This buoyancy block fills the top of a flooded hull, over the batteries and under a folded lifting ring. It must give at least 7.5 kg of net lift in sea water and work at 300 m.

Heights are from the hull's axis, stations forward from the front face of the lifting frame.
- Above: the hull cover, 260.5 mm inside radius, with an opening 90 mm wide over the ring that reaches to station 108. The block comes off with the cover, once the ring stands upright through the opening.
- The lifting ring: 78 mm wide, on the centre line, its underside at 232 mm, reaching to station 93.
- Below: battery straps up to 98.5 mm. On each side a prop, 223 to 239 mm out and 95 mm high, reaches to station 130.
- Ahead: the next block, from station 222.

Twelve a year.

Closed-cell foam of 250 kg/m³, rated for 300 m, lifts 0.775 kg a litre, so the block needs about 10 litres. It has 11.3, or 8.8 kg.

I keep one outline over the full 220 mm, so the router follows a single contour. The top follows the cover at 260.45 mm radius and is glued to it. The flat underside lies at 100 mm: 1.5 mm over the straps and 5 mm over the props. The sides end 232 mm out.

The ring gets a well 92 mm wide with its floor at 212 mm. That is 7 mm of room on each side and 20 mm under the ring, enough for fingers to start it upward. The ring only needs the first 93 mm of the well; letting it run through costs about half a litre and saves a second set-up.

CAD program (build123d, mm):

```python
"""Deck well foam. Lies over the props, and under the folded lifting ring.

Y is the height from the hull's axis. Z runs forward from station 1, so the block stands 1 mm clear of the lifting frame.
"""

from build123d import *

R = 266.5
WALL = 6
INSIDE = R - WALL
SEAT = INSIDE - 0.05  # frames, rails and foam under the shells
UPPER_IN = 240
STRONGBACK_TOP = 222
LIFT_OPENING = (136, 90)


def finished(piece):
    part = piece.part
    part.holes, part.blank = getattr(piece, "holes", []), getattr(piece, "blank", part)
    return part


KNEE_HIGH = 95
DECK_WELL_FOAM = 220
FOAM_EDGE = UPPER_IN - 1


def foam_segment(above, radius=SEAT, edge=FOAM_EDGE):
    """What lies above a height inside the hull, with a groove at its crown for air or water."""
    with BuildSketch() as sketch:
        Circle(radius)
        with Locations((0, above)):
            Rectangle(2 * edge, 2 * R, align=(Align.CENTER, Align.MIN), mode=Mode.INTERSECT)
        with Locations((0, radius + 6)):
            Circle(14, mode=Mode.SUBTRACT)
    return sketch.sketch


def ring_well():
    """A lifting ring lies folded in it."""
    with BuildSketch() as sketch:
        with Locations((0, R)):
            RectangleRounded(LIFT_OPENING[1] + 2, 2 * (R - STRONGBACK_TOP + 10), 12)
    return sketch.sketch


with BuildPart() as foam:
    with BuildSketch():
        add(foam_segment(KNEE_HIGH + 5, edge=232))
        add(ring_well(), mode=Mode.SUBTRACT)
    extrude(amount=DECK_WELL_FOAM)

result = finished(foam)
```
